This link joins a robot's shoulder and elbow drives, 700 mm apart, and takes 1,850 N m at the shoulder in dust and splashes; 1,000 a year. With x along it from the shoulder axis and y along that axis, the shoulder drive's face is at y = −108 (72 mm spigot, ten M10 on 94 mm, two 12 mm dowels on 130 mm, 160 mm seat for the wear sleeve of a lip seal) and the elbow drive's at y = −103 (48 mm spigot, eight M8 on 76 mm, 100 mm seat for another wear sleeve), and the link lies beyond them, toward −y. A 26 mm cable harness enters through one drive's middle, is clamped halfway and leaves through the other. A damper 102 to 146 mm from the shoulder axis reaches y = −139 and must be met 35° either side of the link's line; an elbow stop block 92 to 112 mm from its axis reaches y = −126 and needs a lug at x = 594. Four M8 threads in the outer face, at x = 276 and 424 and 37.5 mm either side of the link's line, take extra loads, and an M6 screw in the inner face earths the link.

Both drives bolt to the same side and the cables run inside, so the arm is a closed hollow beam with a hub at each end. Ductile iron, sand cast on one core, gives that shape in one piece and bears the stops' blows better than grey iron.

The beam tapers from 154 to 106 mm wide and from 101 to 60 mm deep, with 7 mm walls. At its slim end the section modulus is still about 50,000 mm³, so even the full 1,850 N m would give only about 37 MPa there.

The drive screws are reached from outside, through 120 mm bores sized for stock end caps. A window in the inner face lets the harness be clamped, and its frame is tapped for a hatch.

Two lugs at the lower hub meet the damper, and the beam is cut back to y = −141 to clear it. A small lug at x = 594 meets the elbow's stop block. Joint faces, spigots and bores are milled, and the casting is painted.

CAD program (build123d, mm):

```python
"""Lower arm."""

import math
from collections import namedtuple
from functools import cache
from build123d import *

ARM = 700
RANGE = {1: (-180, 180), 2: (-90, 150), 3: (-245, 65), 4: (-200, 200), 5: (-115, 115), 6: (-400, 400)}
WORLD = Location()
TO_FAR = Rot(-90, 0, 0)
DRAFT, STOCK, EDGE, FACE_MILL = 1.5, 2, 0.4, 63
CLEAR = {3: 3.4, 4: 4.5, 5: 5.5, 6: 6.6, 8: 9, 10: 11}
SPOT = {3: 6, 4: 8, 5: 9.5, 6: 11, 8: 15, 10: 18}
CAP_D, CAP_H, CLAMPING_HOLE = 120, 12, 6.8
Facing = namedtuple("Facing", "side level window above", defaults=(None, STOCK))
Bore = namedtuple("Bore", "side level points d depth rough fit above", defaults=(0, False, 0))
Spigot = namedtuple("Spigot", "side level points d depth outer")
Pocket = namedtuple("Pocket", "side level outline depth")
Contour = namedtuple("Contour", "side level outline depth outer")
Flat = namedtuple("Flat", "side level span")
Pad = namedtuple("Pad", "side level points orbit")  # faced at the bottom of a narrow room
Drill = namedtuple("Drill", "side level points d depth above", defaults=(0,))
Spot = namedtuple("Spot", "side level points d depth")
Sink = namedtuple("Sink", "side level points d depth")  # ends in the drill's point
Ream = namedtuple("Ream", "side level points d depth")
Tap = namedtuple("Tap", "side level points d depth through", defaults=(False,))
Radial = namedtuple("Radial", "place d depth tap", defaults=(False,))  # a jig-drilled hole, down from its place
Bolts = namedtuple("Bolts", "circle count size")
ORIGIN = [(0, 0)]


def polar(radius, angle, about=(0, 0)):
    return about[0] + radius * math.cos(math.radians(angle)), about[1] + radius * math.sin(math.radians(angle))


def bearing_of(point, seen_from=(0, 0)):
    return math.degrees(math.atan2(point[1] - seen_from[1], point[0] - seen_from[0]))


def ring(bolts, about=(0, 0), turn=0):
    return [polar(bolts.circle / 2, turn + (k + 0.5) * 360 / bolts.count, about) for k in range(bolts.count)]


def paired(points):
    return [(u, way * v) for u, v in points for way in ((1, -1) if v else (1,))]


def corners(u, v):
    return paired([(u, v), (-u, v)])


def outward(side):
    return Vector(*(float(side[0] + "1") * (axis == side[1]) for axis in "XYZ"))


def sign(side):
    return 1 if side[0] == "+" else -1


def plane(side, level):
    return {"X": Plane.YZ.offset(level), "Y": Plane.XZ.offset(-level), "Z": Plane.XY.offset(level)}[side[1]]


def seat(side, level, point):
    """A place on that side of a piece, with z pointing out of it."""
    flat = plane(side, level)
    return Location(Plane(flat.from_local_coords(point), x_dir=flat.x_dir, z_dir=outward(side)))


def disc(d, at=(0, 0)):
    return Face(Wire.make_circle(d / 2, Plane(origin=(*at, 0))))


def polygon(points, radius=0):
    face = Face(Wire.make_polygon([(*p, 0) for p in points]))
    return face.fillet_2d(radius, face.vertices()) if radius else face


def oblong(u0, v0, u1, v1, radius=0):
    return polygon([(u0, v0), (u1, v0), (u1, v1), (u0, v1)], radius)


def wrap(circles, grow=0):
    """The outline of a band laid anticlockwise round circles (u, v, radius); one with a negative radius presses it from outside."""
    circles = [(u, v, r + grow) for u, v, r in circles]
    pairs = list(zip(circles, circles[1:] + circles[:1]))
    leave = [bearing_of(b, a) - math.degrees(math.acos((a[2] - b[2]) / math.dist(a[:2], b[:2]))) for a, b in pairs]
    edges = []
    for k, (a, b) in enumerate(pairs):
        start, sweep = leave[k - 1], (leave[k] - leave[k - 1]) % 360 - 360 * (a[2] < 0)
        edges.append(Edge.make_three_point_arc(*(polar(a[2], start + sweep * t, a) for t in (0, 0.5, 1))))
        edges.append(Edge.make_line(polar(a[2], leave[k], a), polar(b[2], leave[k], b)))
    return Face(Wire(edges))


def sector(inner, outer, start, end, radius):
    arcs = [Edge.make_three_point_arc(*(polar(r, angle) for angle in (start, (start + end) / 2, end))) for r in (inner, outer)]
    face = Face(Wire(arcs + [Edge.make_line(polar(inner, angle), polar(outer, angle)) for angle in (start, end)]))
    return face.fillet_2d(radius, face.vertices())


def prism(side, level, outline, to):
    return Solid.extrude(plane(side, level) * outline, outward("+" + side[1]) * (to - level))


def drafted(axis, level, outline, to, edge=0):
    """An outline drawn from one level to another with a pattern's draft, its far edge rounded."""
    way = outward("+" + axis) * (to - level)
    face = plane("+" + axis, level) * outline
    solid = Solid.extrude_taper(face if face.normal_at().dot(way) > 0 else -face, way, DRAFT)
    if edge:
        solid = solid.fillet(edge, max(solid.faces(), key=lambda f: f.center().dot(way)).edges())
    return solid


def drafted_sector(axis, level, to, radii, angles, radius):
    lean = abs(to - level) * math.tan(math.radians(DRAFT))
    turn = math.degrees(lean / radii[0])
    ends = [(level, sector(*radii, *angles, radius)), (to, sector(radii[0] + lean, radii[1] - lean, angles[0] + turn, angles[1] - turn, radius))]
    return Solid.make_loft([(plane("+" + axis, z) * face).outer_wire() for z, face in ends], ruled=True)


def parted(axis, parting, outline, low, high, low_edge=0, high_edge=0):
    return drafted(axis, parting, outline, low, low_edge).fuse(drafted(axis, parting, outline, high, high_edge))


def spun(points, radius=0):
    """A solid about z from a half section of (diameter, z), or of (diameter, z, radius) where a corner is rounded."""
    section = polygon([(d / 2, z) for d, z, *_ in points])
    for d, z, *own in points:
        if d and (own or radius):
            section = section.fillet_2d(own[0] if own else radius, [section.vertices().sort_by_distance((d / 2, z))[0]])
    return Solid.revolve(Plane.XZ * section, 360, Axis.Z)


def rod(d, z0, z1, at=(0, 0)):
    return Solid.make_cylinder(d / 2, z1 - z0, Plane(origin=(*at, z0)))


def swept(cut):
    """The room that a machined feature clears."""
    if isinstance(cut, Radial):
        return [rod(cut.d, -cut.depth, 1).moved(cut.place)]
    way = sign(cut.side)
    if isinstance(cut, Facing):
        window = oblong(*cut.window, 16) if cut.window else oblong(-900, -900, 900, 900)
        return [prism(cut.side, cut.level, window, cut.level + way * (cut.above + 1))]
    if isinstance(cut, Pad):
        return [rod(FACE_MILL + 2 * cut.orbit, 0, STOCK + 1).moved(seat(cut.side, cut.level, p)) for p in cut.points]
    if isinstance(cut, Flat):
        return [prism(cut.side, cut.level, oblong(-6, cut.span[0], 6, cut.span[1]), cut.level + way * 3)]
    floor = cut.level - way * cut.depth
    if isinstance(cut, Pocket):
        return [prism(cut.side, floor, cut.outline, cut.level + way)]
    if isinstance(cut, Contour):
        return [prism(cut.side, floor, disc(cut.outer) - cut.outline, cut.level + way)]
    top = getattr(cut, "above", 0)
    if isinstance(cut, Spigot):
        section = [(cut.d, -cut.depth), (cut.outer, -cut.depth), (cut.outer, 0), (cut.d - 2 * EDGE, 0), (cut.d, -EDGE)]
    elif isinstance(cut, Sink):
        section = [(0, -cut.depth - 0.3 * cut.d), (cut.d, -cut.depth), (cut.d, 0), (0, 0)]
    elif isinstance(cut, Bore) and cut.fit:
        section = [(0, -cut.depth), (cut.d, -cut.depth), (cut.d, -EDGE), (cut.d + 2 * EDGE, 0), (0, 0)]
    else:
        section = [(0, -cut.depth), (cut.d, -cut.depth), (cut.d, top), (0, top)]
    return [spun(section).moved(seat(cut.side, cut.level, p)) for p in cut.points]


def mark(place):
    """A sync mark. Each axis has a pair, which line up at its zero and give the turn counters their start"""
    return Radial(place, 3, 1.5)


def machine(cuts, frame=WORLD):
    """Takes machined features off the piece that is being built."""
    for cut in cuts:
        add([room.moved(frame) for room in swept(cut)], mode=Mode.SUBTRACT, clean=False)


def blend(body, radius):
    """Fillets the corner that the last feature of a casting makes with the rest."""
    fillet(body.edges(Select.NEW), radius)


def whole(solid, *more, less=()):
    solid = solid.fuse(*more) if more else solid
    return (solid.cut(*less) if less else solid).solid()


def build(blank, cuts=()):
    """A piece from its casting, bar or plate and the features that are cut in it."""
    with BuildPart() as piece:
        add(blank)
        machine(cuts)
    return piece.part


Reducer = namedtuple("Reducer", "name ratio output pilot flange levels spigot case_bolts out_bolts tube hub hub_bolts grams")
MAIN = Reducer("hollow cycloidal reducer, size 100, 36.75:1, with angular-contact bearings and output seal", 36.75, 176, 212, 250, (6, 22, 46, 72), (72, 5),
               Bolts(232, 12, 10), Bolts(94, 10, 10), 55, (90, 76, 63), Bolts(77, 6, 6), (7200, 11100, 1200))
THIRD = Reducer("hollow strain wave reducer, size 32, 80:1, with crossed-roller bearing", 80, 100, 116, 142, (3, 12, 28, 43), (48, 3),
                Bolts(130, 12, 5), Bolts(76, 8, 8), 35, (62, 46, 42), Bolts(52, 6, 4), (1300, 1500, 350))
CARRIER_DOWELS = Bolts(130, 2, 12)  # they clock a main reducer's carrier to its link, and back up the screws' friction
DRIVE_2_Y = -108
DRIVE_3_Y = -103


def about(centre, points):
    return [(centre[0] + u, centre[1] + v) for u, v in points]


COVER_Y = -115
ARM_SEAL = (160, 180, 7)
OVERTRAVEL = 3
DAMPER_R = (102, 146)
DAMPER_HALF = 22
DAMPER_SKIN = 2.5
STOP_LUG_H = 21.5
ARM_INNER, ARM_PARTING, ARM_WALL = -128, -150, 7
ARM_ENDS = [(77, -229), (53, -188)]  # half width and outer face at axes 2 and 3
LOW_CAP_Y, HIGH_CAP_Y, LOW_FLOOR, HIGH_FLOOR = -240, -215, -134, -134
BOSS_HALF = 37.5
ARM_PADS = [(-221, paired([(276, BOSS_HALF)])), (-212, paired([(424, BOSS_HALF)]))]  # level and places of the bosses for extra loads
ARM_BOSSES = [p for _, points in ARM_PADS for p in points]
ARM_EAR, ARM_EAR_Y = [(620, 48, 6), (672, 50, 10), (644, 66, 6)], (-166, ARM_INNER - 6)  # on the beam's flank, beside the upper hub
ELBOW_SEAL, ELBOW_END, TRACK_L = (100, 116, 7), [(ARM, 0)], 12
ARM_HATCH_AT, ARM_HATCH_Y, ARM_HATCH_HALF, ARM_WINDOW_HALF = (ARM / 2, 0), -123, (66, 44), (47.5, 34.5)
ARM_HATCH_SCREWS = about(ARM_HATCH_AT, corners(56.5, 27))
ARM_EARTH_AT = (ARM / 2 - 76, -20)
ARM_CUTS = [
    Facing("+Y", DRIVE_3_Y),
    Facing("+Y", DRIVE_2_Y, (-120, -120, 120, 120)),
    Facing("+Y", ARM_HATCH_Y, (ARM / 2 - 140, -120, ARM / 2 + 140, 120)),
    Tap("+Y", ARM_HATCH_Y, ARM_HATCH_SCREWS, 6, ARM_HATCH_Y - ARM_INNER + ARM_WALL, True),
    Tap("+Y", ARM_INNER, [ARM_EARTH_AT], 6, ARM_WALL, True),
    Spigot("+Y", DRIVE_2_Y, ORIGIN, ARM_SEAL[0], TRACK_L, 200),
    Spigot("+Y", DRIVE_3_Y, ELBOW_END, ELBOW_SEAL[0], TRACK_L, 140),
    Ream("+Y", DRIVE_2_Y, ring(CARRIER_DOWELS), CARRIER_DOWELS.size, CARRIER_DOWELS.size),
    Bore("+Y", DRIVE_2_Y, ORIGIN, MAIN.spigot[0], 6, rough=58, fit=True),
    Bore("+Y", DRIVE_3_Y, ELBOW_END, THIRD.spigot[0], 4, rough=36, fit=True),
    Drill("+Y", DRIVE_2_Y, ring(MAIN.out_bolts), CLEAR[10], DRIVE_2_Y - LOW_FLOOR + STOCK),
    Drill("+Y", DRIVE_3_Y, ring(THIRD.out_bolts, (ARM, 0)), CLEAR[8], DRIVE_3_Y - HIGH_FLOOR + STOCK),
    Facing("-Y", LOW_CAP_Y),
    Facing("-Y", HIGH_CAP_Y, (ARM - 100, -100, ARM + 100, 100)),
    Bore("-Y", LOW_CAP_Y, ORIGIN, CAP_D, CAP_H, rough=112, fit=True),
    Bore("-Y", HIGH_CAP_Y, ELBOW_END, CAP_D, CAP_H, rough=108, fit=True),
    Spot("-Y", LOW_FLOOR - STOCK, ring(MAIN.out_bolts), SPOT[10], STOCK),
    Spot("-Y", HIGH_FLOOR - STOCK, ring(THIRD.out_bolts, (ARM, 0)), SPOT[8], STOCK),
    *(Tap("-Y", level, points, 8, 18, True) for level, points in ARM_PADS),
]
ARM_CLAMPING = Drill("+Y", ARM_INNER, ARM_BOSSES, CLAMPING_HOLE, ARM_WALL + 1)  # they hold the casting on the mill, and are closed with bungs
ARM_MARKS = [mark(seat("-X", -88.2, (-131, 0))), mark(seat("+X", ARM + 69.2, (-131, 0)))]
ARM_LUG = 180 - (RANGE[2][1] - RANGE[2][0]) / 2 - DAMPER_HALF - OVERTRAVEL
ARM_LUG_R, ARM_LUG_SPAN, ARM_LUG_Y, RELIEF_Y = (100, 140), 14, COVER_Y - 2, COVER_Y - STOP_LUG_H - DAMPER_SKIN - 2


def stop_relief(wall=0):
    """The room for the damper on each flank of the beam, or with a wall what the core leaves round it."""
    start, radii = ARM_LUG - 0.55 * wall, (DAMPER_R[0] - 3 - wall, DAMPER_R[1] + 3)
    return [drafted_sector("Y", COVER_Y, RELIEF_Y - wall, radii, angles, 2) for angles in ((start, 75), (-75, -start))]


def arm_beam(wall, span):
    """The beam between the hubs, or with a wall the room in it."""
    slope, sections = math.tan(math.radians(DRAFT + 0.5)), []
    for x in span:
        half, outer = (low + (high - low) * x / ARM for low, high in zip(*ARM_ENDS))
        side = [(outer + wall, half - wall - slope * (ARM_PARTING - outer)), (ARM_PARTING, half - wall), (ARM_INNER - wall, half - wall - slope * (ARM_INNER - ARM_PARTING))]
        face = polygon(side + [(y, -z) for y, z in side[::-1]])
        face = face.fillet_2d(12 - wall, [v for v in face.vertices() if abs(v.X - ARM_PARTING) > 1])
        sections.append((plane("+X", x) * face).outer_wire())
    return Solid.make_loft(sections, ruled=True)


def hatch_oblong(half):
    return oblong(-half[0], -half[1], *half, 9).moved(Pos(*ARM_HATCH_AT))


@cache
def arm_body():
    def hub(x, section):
        return spun([(0, section[0][1]), *section, (0, section[-1][1])]).moved(Pos(x, 0, 0) * TO_FAR)

    with BuildPart() as body:
        add(arm_beam(0, (0, ARM)))
        add(hub(0, [(139, LOW_CAP_Y - STOCK), (149, -238, 5), (153, -222, 16), (174, -203, 20), (178, ARM_PARTING), (176, ARM_INNER + 1), (166, ARM_INNER + 4), (164, DRIVE_2_Y + STOCK)]))
        blend(body, 8)
        add(hub(ARM, [(129, HIGH_CAP_Y - STOCK), (131, -200, 40), (138, -182, 40), (140, ARM_PARTING), (138, ARM_INNER + 1), (106, ARM_INNER + 3), (104, DRIVE_3_Y + STOCK)]))
        blend(body, 8)
        for level, points in ARM_PADS:
            add([spun([(0, -12), (26.6, -12), (26, 0, 3), (0, 0)]).moved(seat("-Y", level, p)) for p in points])
            blend(body, 3)
        add(drafted("Y", ARM_INNER - 2, hatch_oblong(ARM_HATCH_HALF), ARM_HATCH_Y + STOCK))
        blend(body, 2)
        add(parted("Y", ARM_PARTING, wrap(ARM_EAR), *ARM_EAR_Y, 4, 4))
        add(drafted("Y", ARM_INNER - 2, oblong(ARM - 116, -5, ARM - 96, 5, 2), -117))  # lug for the axis 3 stop
        add(stop_relief(), mode=Mode.SUBTRACT)
        add([drafted_sector("Y", ARM_PARTING, ARM_LUG_Y, ARM_LUG_R, (start, start + ARM_LUG_SPAN), 2) for start in (ARM_LUG + 0.6 - ARM_LUG_SPAN, -ARM_LUG - 0.6)])
    return body.part.solid()


@cache
def arm_core():
    """The room in the arm. The lower hub's wall keeps its thickness up to the flange, through which it is fed, and the upper hub's grows toward it"""
    with BuildPart() as core:
        add(arm_beam(ARM_WALL, (8, ARM - 6)))
        add([prism("+Y", LOW_FLOOR - STOCK - 1, disc(d, (x, 0)), ARM_INNER) for d, x in ((132, 0), (104, ARM))], mode=Mode.SUBTRACT)
        add(spun([(0, -272), (114, -272), (116, -226), (144, -202), (148, -154), (146, LOW_FLOOR - STOCK), (62, LOW_FLOOR - STOCK), (60, -84), (0, -84)]).moved(TO_FAR))
        add(spun([(0, -246), (111, -246), (113, -200), (111, -186), (111, HIGH_FLOOR - STOCK), (40, HIGH_FLOOR - STOCK), (38, -80), (0, -80)]).moved(Pos(ARM, 0, 0) * TO_FAR))
        add(stop_relief(ARM_WALL), mode=Mode.SUBTRACT)
        add(drafted("Y", ARM_INNER - ARM_WALL - 3, hatch_oblong(ARM_WINDOW_HALF), ARM_HATCH_Y + 26))
    return core.part.solid()


ROLLER_D = 13
THROW = 1.5
HUB_H = 10


def hexagon(flats_across, z0, z1):
    return prism("+Z", z0, polygon([polar(flats_across / math.sqrt(3), 60 * k) for k in range(6)]), z1)


def make_tensioner():
    """The hub and roller of a belt tensioner, which are no part of the arm."""
    journal = spun([(0, 2.5), (10, 2.5), (10, 2.95), (8, 2.95), (8, 9.55), (10, 9.55), (10, HUB_H), (0, HUB_H)]).moved(Pos(-THROW, 0))
    hub = whole(rod(8, 0, 2.5), journal, hexagon(8, HUB_H - 0.4, HUB_H + 2.5), less=[rod(3.2, -1, HUB_H), rod(6.2, HUB_H, HUB_H + 3)])
    return build(hub), build(spun([(8.06, 3), (ROLLER_D, 3), (ROLLER_D, 9.5), (8.06, 9.5)]))


hub, roller = make_tensioner()
blank = whole(arm_body(), less=[arm_core()])
cuts = ARM_CUTS + ARM_MARKS + [ARM_CLAMPING]

with BuildPart() as piece:
    add(blank)
    machine(cuts)

result = piece.part
```
